- Hinge pin for a sheet-steel cabinet door that turns about 120 degrees on an upright axis, one pin above and one below.
- It is put in from inside the door, after painting, and must come out again for service.
- Datum: the inner face of the door's pivot lug, where the pin seats. From there it passes the lug (5 mm), the door's rim (1.5), a gap and the frame's sheet (1.5). The gap is 1 mm at the bottom, filled by a washer, and 2 mm at the top.
- All holes are 5.3 mm. Folds and powder can add about half a millimetre to the stack.
- Room beyond the seat: 19 mm at the lower pin.
- Door: 3.6 kg with its lock, centre of mass 230 mm from the axis, pins about 525 mm apart.
- Indoors, no lubrication; 600 a year.

The load is small: 35 N x 230 / 525 = 15 N sideways on each pin. The holes therefore set the shank at 5 mm.

The thickest stack is 10 mm, at the top. I put the groove 10.6 mm from the seat, which leaves 0.6 for folds and powder. The same pin then has 1.6 mm of play at the bottom, where the washer carries the door, so one length serves both places.

A standard E-clip on a 4 mm groove floor holds it. It goes on from the side and comes off with a screwdriver. About 2 mm of shank remains beyond the groove to back the clip, and the end is chamfered to find the holes.

The head is 10 across and 2 thick, with a broken edge. The pin is turned from 303 bar, which cuts freely and needs no plating that could wear off in the hinge.

CAD program (FreeCAD, mm):

```python
"""Pivot pin."""

import FreeCAD as App
import Part
from FreeCAD import Vector

SKIN = 1.5  # sheet of the skins; every bend has its sheet's thickness as inside radius
GAP = 2  # round doors and panels
PIN_D = 5
HINGE_PAD = (29, 14, 5)
CATCH_PLAY = 0.6  # behind cams and clips, for the folds' scatter and the powder


def turned(profile):
    """A body of revolution from (diameter, place along the axis)."""
    points = [Vector(d / 2, 0, at) for d, at in profile]
    face = Part.Face(Part.makePolygon(points + points[:1]))
    return face.revolve(Vector(0, 0, 0), Vector(0, 0, 1), 360)


PIN_GRIP = HINGE_PAD[2] + 2 * SKIN + GAP + CATCH_PLAY
PIN_PROFILE = [(0, 2), (9, 2), (10, 1.5), (10, 0), (PIN_D, 0), (PIN_D, -PIN_GRIP), (4, -PIN_GRIP), (4, -PIN_GRIP - 0.8), (PIN_D, -PIN_GRIP - 0.8), (PIN_D, -13), (PIN_D - 1, -13.5), (0, -13.5)]

pin = turned(PIN_PROFILE)  # grooved for an E-clip DIN 6799 4

result = pin
Part.show(result)
```
